A penguin-shaped reception robot needs a fixed right flipper that seems to grow out of its shoulder and withstands a child's pull of 50 N at the tip. Measured from the floor and the body's upright axis, the body is an oval with half width and half depth of 214 × 193 mm at 400 mm height, 186 × 168 at 460, 159 × 143 at 520, 134 × 121 at 580 and 110 × 99 at 640; its 4 mm wall has two 10.8 mm holes at heights of 525 and 581 mm, 74° round from the front, tilted 35° from the wall's normal so that M5 screws can be driven up from the open floor. Inside, a wedge washer gives each screw's head a square seat, and leaves the peg's end 5.8 mm of room behind the wall, measured along the hole. Nothing may reach further than 350 mm from the middle plane, for the sake of doorways, and 100 are needed a year.

The flipper must fit a doubly curved body, blend into it and carry slanted fixings, which at 100 a year points to printing in PA12, then filling and painting. It is hollow with a skin of about 1.8 mm along its outer face and 2 to 3 mm elsewhere, and a 50 × 30 mm slot in its sole lets the loose powder out.

The sole copies the body's surface with a bond line of 0.1 mm in the middle and nearly 0.2 mm at its front and rear edges. An 8 mm blend runs out to a 1 mm rim, since a feather edge would break; the rim is faired before painting.

Two 10 mm pegs enter the holes and take threaded inserts for the M5 screws. The tip lies about 230 mm from the root, so an outward pull of 50 N gives 11.5 N m, or some 230 N on each peg, as their axes lie 50 mm apart, before the bond helps. A fore-and-aft pull leans more on the bond, which needs a test. Pillars of 12 mm carry the pegs' load to the outer skin.

The model, in CadQuery:

```python
"""Right flipper."""

import math
import cadquery as cq

GLUE = 0.1  # least bond line against the body
BELLY = [  # height, half width, half depth, fullness
    (0, 222, 203, 2.7), (40, 223, 203, 2.7), (75, 224, 203, 2.7), (100, 221, 200, 2.65), (122, 221, 198, 2.5),
    (150, 231, 208, 2.25), (190, 246, 222, 2.05), (240, 254, 229, 2), (290, 252, 227, 2), (340, 240, 216, 2),
    (400, 214, 193, 2), (460, 186, 168, 2), (520, 159, 143, 2), (580, 134, 121, 2), (640, 110, 99, 2), (700, 88, 79, 2)]
FLIPPER = [  # length from the tip, half width, toward and away from the body, fullness
    (0, 5, 3, 3, 2), (2, 14, 9, 9, 2), (9, 27, 17, 17, 2), (22, 39, 24, 24, 2), (42, 48, 29, 29, 2), (70, 51, 31, 31, 2),
    (110, 50, 28, 28, 2), (160, 46, 25, 20, 2), (220, 44, 29, 10, 2), (280, 45, 40, 1, 2), (340, 46, 54, -11, 2)]
FLIPPER_TIP, FLIPPER_SPREAD, FLIPPER_AHEAD, FLIPPER_TWIST, FLIPPER_BLEND = (291, -57, 384), 37, 4, 20, 8
FLIPPER_T, FLIPPER_RIM = 2.2, 1  # the blend ends in a rim, which is faired with filler before painting
ROOT_Z, ROOT_ANGLE, ROOT_WINDOW = 553, 74, (50, 30)  # the window lets the powder out
PEG_D = 10
PEG_L = 9
PEG_PITCH = 56
PEG_LEAN = 35
INSERT_D = 6
INSERT_L = 10


def oval(z, half_width, below, above, fullness, count=24):
    """A closed section: fullness 2 is an ellipse, 3 a rounded square."""
    points = []
    for k in range(count):
        s, c = math.sin(2 * math.pi * k / count), math.cos(2 * math.pi * k / count)
        r = (abs(s) ** fullness + abs(c) ** fullness) ** (-1 / fullness)
        points.append(cq.Vector(-half_width * r * s, (above - below) / 2 + (above + below) / 2 * r * c, z))
    return cq.Wire.assembleEdges([cq.Edge.makeSpline(points, periodic=True, parameters=list(range(count + 1)))])


def skin(rows, wall=0):
    """A smooth solid through rows of sections along z; with a wall, the room inside it."""
    sections = []
    for k, (at, *sizes, fullness) in enumerate(rows):
        before, after = rows[max(k - 1, 0)], rows[min(k + 1, len(rows) - 1)]
        slopes = [(b - a) / (after[0] - before[0]) for a, b in zip(before[1:], after[1:])]
        corner = (sizes[0] * 2 ** (0.5 - 1 / fullness) - wall) / (sizes[0] - wall)
        inner = [size - wall * math.hypot(1, slope) for size, slope in zip(sizes, slopes)]
        sections.append(oval(at, *inner, 1 / (0.5 - math.log2(corner))))
    return cq.Solid.makeLoft(sections)


def belly(wall=0):
    return skin([(z, x, y, y, n) for z, x, y, n in BELLY], wall)


def on_belly(height, angle):
    """The plane that touches the belly at that height and angle from the front; z points out."""
    solid = belly()
    way = cq.Vector(math.sin(math.radians(angle)), -math.cos(math.radians(angle)), 0)
    axis = cq.Vector(0, 0, height)
    ray = cq.Edge.makeLine(axis, axis + way * 300).intersect(solid)
    point = max((vertex.Center() for vertex in ray.Vertices()), key=lambda hit: hit.dot(way))
    normal = cq.Workplane(obj=solid).faces("not %PLANE").val().normalAt(point)
    return cq.Plane(point, cq.Vector(0, 0, 1).cross(normal), normal)


def peg_planes():
    """Where the axes of a flipper's pegs meet the outside of the body."""
    leaned = on_belly(ROOT_Z, ROOT_ANGLE).rotated((-PEG_LEAN, 0, 0))
    return [
        cq.Plane(on_belly(ROOT_Z + k * PEG_PITCH / 2, ROOT_ANGLE).origin, leaned.xDir, leaned.zDir)
        for k in (1, -1)
    ]


def flipper_place():
    """The origin lies at the tip, and z runs up the flipper."""
    return (
        cq.Location(FLIPPER_TIP)
        * cq.Location((0, 0, 0), (0, 1, 0), -FLIPPER_SPREAD)
        * cq.Location((0, 0, 0), (1, 0, 0), -FLIPPER_AHEAD)
        * cq.Location((0, 0, 0), (0, 0, 1), -(90 + FLIPPER_TWIST))
    )


def make_left_flipper():
    to_flipper = flipper_place().inverse

    def body(gap):
        return belly(-gap).moved(to_flipper)

    root = cq.Plane(to_flipper * on_belly(ROOT_Z, ROOT_ANGLE).location)
    pegs = [cq.Plane(to_flipper * plane.location * cq.Location((0, 0, -PEG_L))) for plane in peg_planes()]

    # the blend runs along the seam between flipper and body
    flipper = (
        cq.Workplane(obj=skin(FLIPPER))
        .union(body(0))
        .edges(cq.selectors.BoxSelector((-100, -100, 100), (100, 100, 400), boundingbox=True))
        .fillet(FLIPPER_BLEND)
        .cut(body(GLUE + FLIPPER_RIM))
    )
    root_point = cq.Vertex.makeVertex(*root.origin.toTuple())
    sole = min(flipper.faces().vals(), key=lambda face: face.distance(root_point))
    flipper = flipper.union(cq.Solid.extrudeLinear(sole, root.zDir * -FLIPPER_RIM))

    hollow = [(at + FLIPPER_T, *(size - FLIPPER_T for size in sizes), fullness) for at, *sizes, fullness in FLIPPER]
    room = cq.Workplane(obj=skin(hollow)).cut(body(GLUE + FLIPPER_T))
    for peg in pegs:  # pillars tie the pegs to the outer skin
        room = room.cut(cq.Workplane(peg).circle(PEG_D / 2 + 1).extrude(100))
    flipper = flipper.cut(room)

    flipper = flipper.cut(cq.Workplane(root).slot2D(*ROOT_WINDOW).extrude(5, both=True))
    for peg in pegs:
        flipper = flipper.union(cq.Workplane(peg).circle(PEG_D / 2).extrude(PEG_L + 5.5))
        flipper = flipper.cut(cq.Workplane(peg).circle(INSERT_D / 2).extrude(INSERT_L + 2))
    return flipper


result = make_left_flipper().mirror("YZ")
```
